We need the top and both short sides of a moulding machine's control box: one per box, 400 a year, with no money for tooling. The chassis provides the floor and the long walls. Measure from the box's middle, on the cabinet plate.

- Walls: 305.6 mm long in x, 250 mm apart over their outsides. Their 15 mm inward lips have zinc-plated tops at z = 134.8, with M3 threads at x = -135, 0 and 135, y = ±116.5.
- Floor: top at z = 1.5, running outwards as flanges. Stay within x = ±159 to clear the mounting bolts.
- Height: 155 mm at most, screw heads included.
- Heat: pass 11 W to clean cabinet air at 40 °C, with at most 65 °C inside.
- Earth: 0.1 ohm at most to the chassis.
- Protection: IP20.
- Handling: one fitter holds the 6 kg box by hand.
- Shaking: up to 50 Hz.
- Mass: 1.4 kg at most.

One sheet with two bends closes the top and both ends, and 400 a year suit laser and brake, which need no tooling of their own. I chose galvanised steel because it needs no coating afterwards and its bare zinc conducts to the lips. The inside bend radius is one thickness, 1.2 mm, to keep the zinc whole.

At 1.2 mm it weighs 172,000 mm³ x 7.85 g/cm³ = 1.35 kg; 1.5 mm sheet would come to 1.69.

The sides stand 1 mm clear of the wall ends, so slightly leaning bends still go on. Pressed by hand, they come to rest on those ends. Their feet stop 0.6 mm above the flanges, so the top seats on the lips first.

Six 4 mm holes give M3 screws 0.5 mm of play each way. The pattern is symmetrical, so the cover fits either way round.

There are no vents: 11 W / (0.144 m² x 25 K) = 3.1 W/m²K, plausible for bare sheet. That, and whether the free-hanging sides hum at 50 Hz, must be tested.

CAD program (build123d, mm):

```python
"""Cover. Here z = 0 is its outer top face, which lies 136 mm above the cabinet plate."""

from build123d import *

LENGTH, DEPTH, HEIGHT = 310, 250, 136
T, COVER_T = 1.5, 1.2
FOOT_GAP = 0.6
COVER_SCREW_PITCH = (135, 233)
M3_ROOMY = 4
COVER_SCREWS = [tuple(p.position)[:2] for p in GridLocations(*COVER_SCREW_PITCH, 3, 2)]


def folded(t, *corners):
    """Section of bent sheet: its outside runs anticlockwise through the corners."""
    with BuildSketch(mode=Mode.PRIVATE) as section:
        with BuildLine():
            Polyline(*corners)
            offset(amount=t, side=Side.LEFT, kind=Kind.INTERSECTION)
        make_face()
        for corner in corners[1:-1]:
            fillet(section.vertices().sort_by_distance(corner)[1], t)
            fillet(section.vertices().sort_by_distance(corner)[0], 2 * t)
    return section.sketch


x, foot = LENGTH / 2, T + FOOT_GAP - HEIGHT
with BuildPart() as cover:
    with BuildSketch(Plane.XZ):
        add(folded(COVER_T, (x, foot), (x, 0), (-x, 0), (-x, foot)))
    extrude(amount=DEPTH / 2, both=True)
    with Locations(COVER_SCREWS):
        Hole(M3_ROOMY / 2, COVER_T)

result = cover.part
```
